Pressing a handle flush pulls an instrument's lid down on its sample tubes. Design the right-hand hook, which turns with the handle and pulls against a fixed roller. Positions are from the handle's pivot, lid shut, handle flush.

- Pivot: 6 mm shaft, with 2.4 mm between spacer and clip.
- Roller: hardened, 10 mm across, 29 mm below; up to 6 mm lower when the hook first meets it. With the handle raised 50 degrees, the hook must pass it.
- Load: 100 N on the roller, which must itself keep the handle shut. The hand gives this side 15 N, 122 mm ahead.
- Stop: a 6 mm rod, 21.9 mm ahead and 1.9 mm below, must end the swing both ways.
- Handle: two screw bosses facing down, 9 mm below, 64 and 76 mm ahead, 13.7 mm inboard of the shaft gap's middle.
- Carry a 3 mm m6 dowel, 18 mm below, for a catch.
- The floor is 44.5 mm below.
- 4,000 a year.

The flank under the roller does the work. A rounded tip and a 16 mm straight ramp draw the lid down. At the ramp's outer end the load acts 15 mm off the pivot, so even the full 100 N takes 100 x 15 / 122 = 12 N of the hand's 15. The force at first touch, on the tip, is to be tested. Over the last 10 degrees the flank's radius grows from 34.0 to 34.2 mm. To open, the lid must first be drawn down again, so the load keeps the handle shut.

I laser the hook from 2 mm mild steel, which fits the shaft gap, and bend a tab inward under the handle's bosses. The roller presses on a 2 mm line with √(50 x 113,000 / (π x 5)) = 600 MPa, far past this steel's yield, so the flank is case-hardened. The dowel's hole stays soft and is reamed to 2.98 mm for a press fit.

Below the roller the arm is 8.8 mm deep. Even 100 N at the ramp's end gives 100 x 22 / 26 = 85 MPa. A curved slot round the stop rod limits the swing to 50 degrees.

CAD program (OpenSCAD, mm):

```openscad
// Right hook. Its flank runs under the roller and draws the lid down, then falls away past centre, so that the load holds the handle on its stop.
// Drawn where it sits in the instrument, lid shut and handle flush: x to the right, y toward the tail, z up. The pivot's axis lies at y = -1, z = 206.

$fn = 96;

CLEAR = 3.4;
PIVOT = [-1, 206];
RAISE = 50;
ROD_D = 6;
HOOK_X = 98.7;
HOOK_T = 2;
STRIKE_R = 29;
PAST_CENTRE = 0.2;
STOP_R = 22;
STOP_AT = 85;
ROLLER_D = 10;
PIN_R = 18;
PIN_D = 3;
PIN_GRIP = 0.02;
HANDLE_SCREWS = [[86, -65], [86, -77]];
TAB_Z = 195;

STEPS = 32; // facets of each drawn arc
eps = 0.01;

// (y, z) from a pivot, at an angle from straight down toward the tail.
function polar(radius, degrees) = radius * [sin(degrees), -cos(degrees)];

function turn(v, a) = [v.x * cos(a) - v.y * sin(a), v.x * sin(a) + v.y * cos(a)];

// Points from start, swept about a centre; a positive sweep is counterclockwise.
function arc(centre, start, sweep) =
    [for (i = [0:STEPS]) centre + turn(start - centre, sweep * i / STEPS)];

// Centre of the circle through three points.
function centre_of(a, b, c) =
    let (p = b - a, q = c - a)
    a + [q.y * (p * p) - p.y * (q * q), p.x * (q * q) - q.x * (p * p)] / (2 * cross(p, q));

// Arc of less than half a turn from a through b to c.
function arc_through(a, b, c) =
    let (o = centre_of(a, b, c))
    arc(o, a, atan2(cross(a - o, c - o), (a - o) * (c - o)));

flank = STRIKE_R + ROLLER_D / 2;
low = TAB_Z - PIVOT[1] + 2 * HOOK_T;

module outline() {
    dwell_0 = polar(flank + PAST_CENTRE, -2);
    dwell_mid = polar(flank + PAST_CENTRE / 2, 3);
    dwell_1 = polar(flank, 8);
    dwell_centre = centre_of(dwell_0, dwell_mid, dwell_1);
    along_0 = turn(dwell_0 - dwell_centre, 90) / norm(dwell_0 - dwell_centre);
    along_1 = turn(dwell_1 - dwell_centre, 90) / norm(dwell_1 - dwell_centre);

    dwell = arc_through(dwell_0, dwell_mid, dwell_1);
    ramp_end = dwell_1 + along_1 * 16;
    tip = arc(ramp_end + turn(along_1, -90) * 2, ramp_end, -150);
    back = arc_through(tip[STEPS], [0, -43], [-22, -38]);
    throat = arc(dwell_0 + turn(along_0, 90) * (ROLLER_D / 2 + 0.7), dwell_0, -170);
    hub = arc([0, 0], [0, 8.5], -125);

    polygon(concat(
        dwell,
        tip,
        [for (i = [1:STEPS]) back[i]],
        [[-40, -13], [-48, low + 1], [-58, low + 1], [-58, low],
         [-82, low], [-82, -0.5], [-56, 8.5]],
        hub,
        [throat[STEPS] + turn(-along_0, -170) * 5.5],
        [for (i = [STEPS:-1:1]) throat[i]]
    ));
}

module stop_slot() {
    for (i = [0:STEPS - 1])
        hull()
            for (k = [i, i + 1])
                translate(polar(STOP_R, -STOP_AT + RAISE * k / STEPS))
                    circle(d = ROD_D + 0.2);
}

module plate() {
    translate([HOOK_X, PIVOT[0], PIVOT[1]])
        rotate([90, 0, 90])
            linear_extrude(HOOK_T)
                difference() {
                    outline();
                    circle(r = ROD_D / 2 + 0.1);
                    translate([0, -PIN_R])
                        circle(d = PIN_D - PIN_GRIP);
                    stop_slot();
                }
}

// Sheet bent with an inside radius of its thickness.
module tab() {
    bend = [-HOOK_T, 2 * HOOK_T];
    translate([HOOK_X, PIVOT[0] - 58, TAB_Z])
        rotate([90, 0, 0])
            linear_extrude(24)
                polygon(concat(
                    [[79 - HOOK_X, 0]],
                    arc(bend, [-HOOK_T, 0], 90),
                    [[HOOK_T, 2 * HOOK_T + 1], [0, 2 * HOOK_T + 1]],
                    arc(bend, [0, 2 * HOOK_T], -90),
                    [[79 - HOOK_X, HOOK_T]]
                ));
}

difference() {
    union() {
        plate();
        tab();
    }
    for (at = HANDLE_SCREWS)
        translate([at.x, at.y, TAB_Z - eps])
            cylinder(d = CLEAR, h = HOOK_T + 2 * eps);
}
```
